Inside a vacuum chamber a loading table rests on rollers at one end and is towed by lugs at the other. The same pin is wanted at all four places.

- It crosses a hollow beam 150 wide with walls of 6, through two holes of 40 in line.
- Between the walls it carries either a roller, whose plastic bush has a fitted bore of 40.1, or stainless lugs with holes of 41.5. One lug's hole is a level slot, 41.5 high, along which the pin slides under load.
- Load: up to 13 kN, at worst on the middle 40 only.
- It must not turn in the beam or work its way out.
- No grease, zinc or paint, and nothing that seizes on stainless steel in vacuum; -180 to +150 °C.
- It goes in from one side and can be taken out again. In use, 30 is free outside either wall.
- Four a year.

With 13 kN on the middle 40 of a span of 144, the bending moment is 13 000 x (144 / 4 - 40 / 8) = 403 N m, and a shank of 40 sees 64 MPa. Strength is no issue; seizing is. The lugs are soft austenitic stainless. A pin of 17-4PH is harder and a different alloy, but that does not save it: in handbook tests the bare pair galls from about 14 MPa, and in a lug's round hole, with 1.6 of play, the pin bears on a narrow line at about 150 MPa. On the flat of the slot that line is narrower still, and sees over 700 MPa. Aged 17-4PH also loses most of its toughness near -180 °C.

So the pin is made of Nitronic 60 (UNS S21800). Against such lugs that steel stands over 340 MPa in the same tests, which covers the round holes, it stays tough in the cold, and its yield strength of about 345 MPa is ample for the 64. It is turned from annealed bar and needs no heat treatment, so nothing distorts afterwards.

The slot asks for more than those tests show. So the shank also gets a bonded MoS2 dry film for vacuum, 0.01 thick and within its 39.9, which keeps the two steels apart as the pin slides. The pressed seat under the head stays bare, to keep its grip.

Under the head, 55 across and 8 thick, the first 6 are 40.06 in diameter. That presses into the first wall and stops the pin from turning. The rest is 39.9, so it slides through the far wall freely and leaves the bush 0.2 of play.

A groove for a standard shaft circlip begins 0.5 outside the far wall. The end has a 3 lead-in to find the second hole. The tip stands 9.5 out and the head 8, both well within the free 30. With the circlip off, the pin is driven back out.

CAD program (build123d, mm):

```python
"""Table pin."""

from build123d import *

BEAM_W = 150
BEAM_WALL = 6
PIN_D = 40
BRIGHT = "stainless"
X, Y, Z = Vector(1, 0, 0), Vector(0, 1, 0), Vector(0, 0, 1)
STANDING = (Align.CENTER, Align.CENTER, Align.MIN)
PIECES = {}


def listed(entry):
    def note(make):
        folder = make.__name__.removeprefix("make_")
        PIECES[folder.replace("_", " ").capitalize()] = entry if "bought" in entry else {"folder": folder, **entry}
        return make

    return note


def made(material, finish, **more):
    return listed({"material": material, "finish": finish, **more})


def at(origin, z=Z, x=None):
    """The place of a piece whose own z and x point these ways."""
    z = Vector(z).normalized()
    return Location(Plane(origin, x_dir=x or (X if abs(z.X) < 1e-9 else Y if abs(z.Y) < 1e-9 else Z), z_dir=z))


def outline(points, cuts=(), holes=()):
    """A sketch through corners (x, y), (x, y, radius) or (x, y, -chamfer), less cut-outs and holes (x, y, d)."""
    with BuildSketch() as sketch:
        Polygon(*[p[:2] for p in points], align=None)
        for x, y, r in (p for p in points if len(p) == 3):
            (fillet if r > 0 else chamfer)(sketch.vertices().sort_by_distance((x, y, 0))[0], abs(r))
        if cuts:
            add([outline(cut) for cut in cuts], mode=Mode.SUBTRACT)
        for d in {h[2] for h in holes}:
            with Locations(*[h[:2] for h in holes if h[2] == d]):
                Circle(d / 2, mode=Mode.SUBTRACT)
    return sketch.sketch


def turn(profile, mode=Mode.ADD):
    """Revolves corners (diameter, z) about z."""
    revolve(Plane.XZ * outline([(d / 2, *rest) for d, *rest in profile]), Axis.Z, mode=mode)


def boss(starts, way, d, length, mode=Mode.ADD):
    with Locations(*[at(p, way) for p in starts]):
        Cylinder(d / 2, length, align=STANDING, mode=mode)


def drill(starts, way, d, deep):
    boss(starts, way, d, deep, Mode.SUBTRACT)


def turned(profile, holes=(), d=0):
    with BuildPart() as piece:
        turn(profile)
        if holes:
            drill(holes, Z, d, max(p[1] for p in profile))
    return piece.part


def pin_end(z):
    """The circlip groove and lead-in of a pin of 40."""
    d = PIN_D - 0.1
    return [(d, z), (37.5, z), (37.5, z + 1.85), (d, z + 1.85), (d, z + 6), (d - 3, z + 9), (0, z + 9)]


def headed_pin(grip, seat):
    """The seat under its head is pressed into the first cheek."""
    return turned([(0, -8), (53, -8), (55, -7), (55, 0), (PIN_D + 0.06, 0), (PIN_D + 0.06, seat), (PIN_D - 0.1, seat + 0.5), *pin_end(grip + 0.5)])


@made("stainless steel Nitronic 60", BRIGHT)
def make_table_pin():
    """Its shank gets a bonded MoS2 dry film for vacuum, within the 39.9; the pressed seat stays bare."""
    return headed_pin(BEAM_W, BEAM_WALL)


result = make_table_pin()
```
